Pressing this piece with a thumb frees a drinking hose's socket from the plug on a bottle's cap. Heights run from the socket's open face, and distances from its axis toward the thumb.

- Plug: 12.6 mm across, with a 10.6 mm groove all round. The groove's holding shoulder is at 4.6; its other side is a cone, from 12.6 mm across at 1.7 to 10.6 mm at 3.4. The plug's O-ring, 10.6 mm across when free, must pass untouched when the plug is centred.
- It must catch the plug by 0.7 mm or more, let it snap in without pressing, and hold 50 N.
- Slot in the socket: 15.2 mm wide, from 1.8 to 4.6 high, right through its round head, which is 20.5 mm across.
- Side windows, 7.1 to 8.5 mm off centre and from −0.9 to −4.3 mm, are there to keep it in.
- Thumb opening: 16.8 mm wide, up to 11.9 high, round above, ending at 12.5 mm. A stop stands at 10.4 mm.
- Return spring: 5 mm across at height 8.1, from 7.2 to 12.8 mm.
- Thumb force up to 20 N, outdoors, 100,000 a year.

The plug has to pass through the latch, so I make it a plate with a 12.9 mm wide opening and a button on one end. The opening's far edge is a crescent that the spring pulls into the groove. At rest it lies 5.4 mm from the axis: just outside the O-ring's 5.3 mm, and 0.9 mm behind the plug's shoulder. The button's 1.6 mm travel takes it to 7.0 mm, clear of the plug's 6.3 mm.

A slope of about 30° under the crescent lets the plug cam it aside. The upper face is flat and carries the 50 N.

The plate is 2.4 mm thick, with 0.2 mm of play above and below. A 1.2 mm slit splits the crescent into two legs. Each bends in by 0.55 mm as its hook passes the slot, then springs out into a window. That calls for acetal, injection moulded.

The button is 16.2 mm wide and 2 mm thick, with a shallow seat for the spring.

CAD program (OpenSCAD, mm):

```openscad
// Latch. A split plate whose crescent lies in the plug's groove; it is drawn at its height in the socket.

$fn = 96;

DRAFT = 0.6;
HEAD_D = 20.5;
SLOT_W = 15.2;
SLOT_Z = 1.8;
SLOT_H = 2.8;
HOOD_W = 20;
HOOD_Z = 3.5;
HOOD_WALL = 1.6;
WINDOW_Y = -2.6;
WINDOW_L = 3.4;
PLUG_D = 12.6;
PLUG_GROOVE_D = 10.6;
PLUG_PLAY = 0.15;
PLAY = 0.2;
LATCH_SLIT = 1.2;
HOOK = 0.7;
HOOK_L = 1.5;
BUTTON_Y = 12;
BUTTON_T = 2;
LATCH_EDGE = PLUG_GROOVE_D / 2 + 0.1;  // the edge rests outside the plug's O-ring
LATCH_LEAD = 1;
LATCH_LEAD_L = 1.7;
LATCH_SPRING_D = 5;
LATCH_SPRING_L = 5.6;
LATCH_SPRING_Y = 7.2;
LATCH_SPRING_Z = 8.1;

foot = SLOT_Z + PLAY;
half = SLOT_W / 2 - PLUG_PLAY;
hole = PLUG_D + 2 * PLUG_PLAY;
hook_y = WINDOW_Y + WINDOW_L / 2 - 0.05;
thickness = SLOT_H - 2 * PLAY;
button_h = HOOD_W / 2;
inset = button_h * tan(DRAFT);
eps = 0.01;

// The outline of the button: square below, round above.
module d_shape(width, foot) {
    polygon(concat(
        [[-width / 2, foot], [width / 2, foot]],
        [for (a = [0 : 360 / $fn : 180]) [width / 2 * cos(a), HOOD_Z + width / 2 * sin(a)]]
    ));
}

// An upright slot, centred, with its length over the round ends.
module slot(length, d) {
    hull()
        for (s = [-1, 1])
            translate([0, s * (length - d) / 2])
                circle(d = d);
}

// The slope under the latch's crescent, on which the plug comes in
module latch_lead_in() {
    radius = PLUG_D / 2 + PLUG_PLAY - 0.05;
    translate([0, radius - LATCH_EDGE, foot + LATCH_LEAD_L])
        multmatrix([
            [1, 0, 0, 0],
            [0, 1, LATCH_LEAD / LATCH_LEAD_L, 0],
            [0, 0, 1, 0],
            [0, 0, 0, 1]
        ])
            translate([0, 0, -LATCH_LEAD_L - eps])
                cylinder(r = radius, h = LATCH_LEAD_L + eps);
}

// the spring's seat
module spring_seat() {
    translate([0, LATCH_SPRING_Y + LATCH_SPRING_L, LATCH_SPRING_Z + HOOD_Z])
        rotate([90, 0, 0])
            linear_extrude(BUTTON_T)
                slot(2 * HOOD_Z + LATCH_SPRING_D + 2 * PLAY, LATCH_SPRING_D + 2 * PLAY);
}

module button() {
    difference() {
        intersection() {
            translate([-HOOD_W / 2, 0, 0])
                rotate([90, 0, 90])
                    linear_extrude(HOOD_W)
                        polygon([
                            [BUTTON_Y, foot],
                            [BUTTON_Y + BUTTON_T, foot],
                            [BUTTON_Y + BUTTON_T - inset, foot + button_h],
                            [BUTTON_Y + inset, foot + button_h]
                        ]);
            translate([0, HOOD_W, 0])
                rotate([90, 0, 0])
                    linear_extrude(HOOD_W)
                        d_shape(HOOD_W - 2 * HOOD_WALL - 3 * PLAY, foot);
        }
        spring_seat();
    }
}

module hooks() {
    polygon([
        [-half, hook_y - HOOK_L], [half, hook_y - HOOK_L], [half + HOOK, hook_y - 0.3], [half + HOOK, hook_y],
        [-half - HOOK, hook_y], [-half - HOOK, hook_y - 0.3]
    ]);
}

module plate() {
    translate([0, 0, foot])
        linear_extrude(thickness)
            difference() {
                union() {
                    intersection() {
                        circle(r = HEAD_D / 2 - 0.3);
                        square([2 * half, HEAD_D], center = true);
                    }
                    translate([-half, 0])
                        square([2 * half, BUTTON_Y + 1]);
                    hooks();
                }
                translate([0, (BUTTON_Y - 2 - LATCH_EDGE) / 2])
                    slot(LATCH_EDGE + BUTTON_Y - 2, hole);
                translate([0, -HEAD_D / 2])
                    square([LATCH_SLIT, HEAD_D], center = true);
            }
}

difference() {
    union() {
        button();
        plate();
    }
    latch_lead_in();
}
```
